Each of a drone's six propellers is clamped to its motor by four M3 cap screws, and this part goes between the screw heads and the hub. The hub is carbon laminate, 42 mm across and 5.4 mm thick, and would crush under bare heads. Datum is the rotor's axis at the hub's top face. The screws stand on a 23 mm circle, evenly spaced; their heads are 5.5 mm across. They are 14 mm long and may enter the motor by at most 7 mm. The motor's pilot, 10 mm across, stands 1.6 mm above the hub. The propeller pulls upward with up to 135 N and takes 4.7 N m at up to 4,000 rpm, outdoors. 900 a year.

The part spreads four small heads over soft laminate, so it is a flat disc, laser cut from 2.5 mm 6061 sheet and anodised. There is nothing to bend or machine.

Its diameter is 32 mm, which leaves 1.75 mm outside the screw heads and stays well inside the 42 mm hub. It covers about 680 mm² of the hub, but 2.5 mm of plate spreads each head's load, at about 45°, only to a circle 10.5 mm across. That makes about 300 mm² in all, where the four heads alone would bear on about 60 mm². The screws' preload therefore presses the laminate about a fifth as hard, and the 135 N of thrust adds only about 0.45 MPa.

The 10.5 mm hole clears the pilot, which ends 0.9 mm below the plate's top. With 2.5 mm of plate and 5.4 mm of hub, a 14 mm screw enters the motor by 6.1 mm, two diameters of thread, without reaching the bottom. The disc is symmetrical, so it balances and fits either way up.

CAD program (CadQuery, mm):

```python
"""Propeller plate."""

import cadquery as cq

PROP_PCD = 23
PROP_PILOT = 10
WASHER_D = 32
WASHER_T = 2.5

result = (
    cq.Workplane("XY")
    .circle(WASHER_D / 2)
    .circle(PROP_PILOT / 2 + 0.25)
    .extrude(WASHER_T)
    .cut(
        cq.Workplane("XY")
        .polarArray(PROP_PCD / 2, 45, 360, 4)
        .circle(3.4 / 2)
        .extrude(WASHER_T)
    )
)
```
